Carry the bearing of a ball screw nut at the top of four cast posts in a robot's outer arm. A second nut on the same shaft sits lower in the same casting, so the two must be in line.

Datum: the posts' tops, z = 0, on the shaft's axis; +x points to the arm's nose. The posts have M4 threads at radius 43.8, at ±45° and ±108°. Inside them the casting is bored to 80 mm, in line with the lower nut. The bearing's ring has a 55.96 mm body, 12 mm long, under a 72 mm flange, which must seat at z = 12 with four M4 screws at radius 32, at 45° and every 90° on.

A pulley turns just below, its top at z = -2.5. A motor plate stands at x = -42.1 and can shift 2 mm nearer. Axial load is 840 N at peak, either way. Quantity: 1,500 a year.

Everything here depends on two round fits sharing one axis. I turn the plate from 6061 and cut the pilot and the bearing bore in the same chucking. Milling and drilling follow.

The body is 12 mm thick, which puts the bearing's flange at its required height and holds the ring's full length. Below it a 79.96 mm pilot reaches 2 mm into the posts' 80 mm bore, so the casting's own boring lines up both nuts. The pilot stops 0.5 mm above the pulley.

The outside radius is 47.5 mm, just enough to support the M4 heads at 43.8 mm. A flat at x = -38 clears the motor plate by 2.1 mm at its nearest setting.

At 840 N each of the bearing's four screws carries 210 N. The post screws are unevenly spaced, so the two at ±108° carry 292 N each and the two at ±45° 128 N each. All of this is little for an M4. The bearing's threads go right through the plate and pilot, which gives them ample length in aluminium.

The part in CadQuery (millimetres):

```python
"""Nut plate."""

import math
import cadquery as cq

CLEARANCE = {3: 3.4, 4: 4.5, 5: 5.5, 6: 6.6, 8: 8.4}


def polar(r, angle):
    return (r * math.cos(math.radians(angle)), r * math.sin(math.radians(angle)))


PLAY = 0.04  # of pilots, taken off the shaft
LEAD_IN = 0.5
NUT_POST_R = 43.8
NUT_PILOT_R = 40
NUT_PILOT = 2
NUT_POST_ANGLES = (45, 108, -108, -45)
NUT_POSTS = [polar(NUT_POST_R, a) for a in NUT_POST_ANGLES]
NUT_RING_D = 56
NUT_FLANGE_BOLT_R = 32
NUT_PLATE_R, NUT_PLATE, NUT_PLATE_FLAT = 47.5, 12, -38

pilot = (
    cq.Workplane("XY")
    .circle(NUT_PILOT_R - PLAY / 2)
    .extrude(-NUT_PILOT)
    .edges("<Z")
    .chamfer(LEAD_IN)
)

plate = (
    cq.Workplane("XY")
    .circle(NUT_PLATE_R)
    .extrude(NUT_PLATE)
    .edges("%CIRCLE")
    .chamfer(LEAD_IN)
    .union(pilot)
    .faces(">Z")
    .workplane(origin=(0, 0, NUT_PLATE))
    .hole(NUT_RING_D)
)
plate = plate.faces(">Z").edges(cq.selectors.RadiusNthSelector(0)).chamfer(LEAD_IN)

# clears the motor plate
plate = plate.cut(
    cq.Workplane("YZ", origin=(NUT_PLATE_FLAT, 0, 0))
    .rect(3 * NUT_PLATE_R, 3 * NUT_PLATE_R)
    .extrude(-NUT_PLATE_R)
)

# Threads are plain, at their major diameter.
plate = (
    plate.faces(">Z")
    .workplane(origin=(0, 0, NUT_PLATE))
    .pushPoints(NUT_POSTS)
    .hole(CLEARANCE[4])
    .faces(">Z")
    .workplane(origin=(0, 0, NUT_PLATE))
    .polarArray(NUT_FLANGE_BOLT_R, 45, 360, 4)
    .hole(4)
)

result = plate
```
